- When a breaker pole opens, a stack of eight such plates must pull the arc off the contacts, split it and cool it.
- Datum: the closed end of the holder's slots, on their centreline.
- Slots: 46.92 mm wide at the datum and 48.0 mm at the open end, 62.25 mm away. They are 2.66 mm high at the closed end and lie at 5.5 mm pitch.
- Contact arm: 25 mm wide. It enters from the open end, swings up through the whole stack on the centreline, and comes within 40 mm of the datum.
- The plates must stay in their slots in the gas blast of faults up to 65 kA.
- Between faults: dry air, up to 40 °C outside the breaker.
- 800 A and 1200 A breakers; 192,000 a year.

An arc is drawn toward iron, so the plate is steel, and its notch decides where the arc goes. At 192,000 a year a blanking die pays. I blank DC01 sheet, tumble off the burrs and zinc plate it against rust.

The notch is 31 mm wide, which leaves the 25 mm arm 3 mm on each side. It runs straight for 25 mm and then closes to a V, whose root lies about 11 mm beyond the arm's nose at its nearest. The arc moves into that root, away from the contact tips.

At 2.66 mm thick and 5.5 mm pitch, the plates stand 2.84 mm apart. Eight of them make nine short arcs. At some 30 V each that is about 270 V, an estimate still to be tested.

The sides taper by half a degree, like the slots. At its narrow end the plate is 47.0 mm wide in a 46.92 mm slot, so it wedges when pushed home and needs no fastener. Corners have 1.5 mm radii.

The model, in FreeCAD:

```python
"""Large arc plate. The notch draws the arc off the contacts and into the stack, which splits and cools it.

X runs along the centreline from the back of the chute, the plates' holder, toward its open end.
The datum, the closed end of the slots, is at X = 3.75.
"""

import FreeCAD as App
import Part
from FreeCAD import Vector
from math import radians, tan

DRAFT = 0.5

k = 1.5
cavity = (-124, 123)
arm_t = 25
chute, chute_end = 26.5, -58
plate_t = 2.66
notch = -84

CHUTE_BACK = 2.5

# Length of the chute, and the half width of its plates at their narrow end
length, half = chute_end - cavity[0], chute - 2 * k

start, root, mouth = CHUTE_BACK * k, notch - cavity[0], arm_t / 2 + 2 * k
side = [(start, half), (length, half + (length - start) * tan(radians(DRAFT))), (length, mouth), (root + 1, mouth)]
points = [(x, -y) for x, y in side] + [(root - mouth / 2, 0)] + side[::-1]

outline = Part.makePolygon([Vector(x, y, 0) for x, y in points + points[:1]])
plate = Part.Face(outline).extrude(Vector(0, 0, plate_t))

# The upright edges are the corners of the outline
corners = [e for e in plate.Edges if e.BoundBox.ZLength > plate_t / 2]
plate = plate.makeFillet(k, corners)

result = plate
Part.show(result)
```
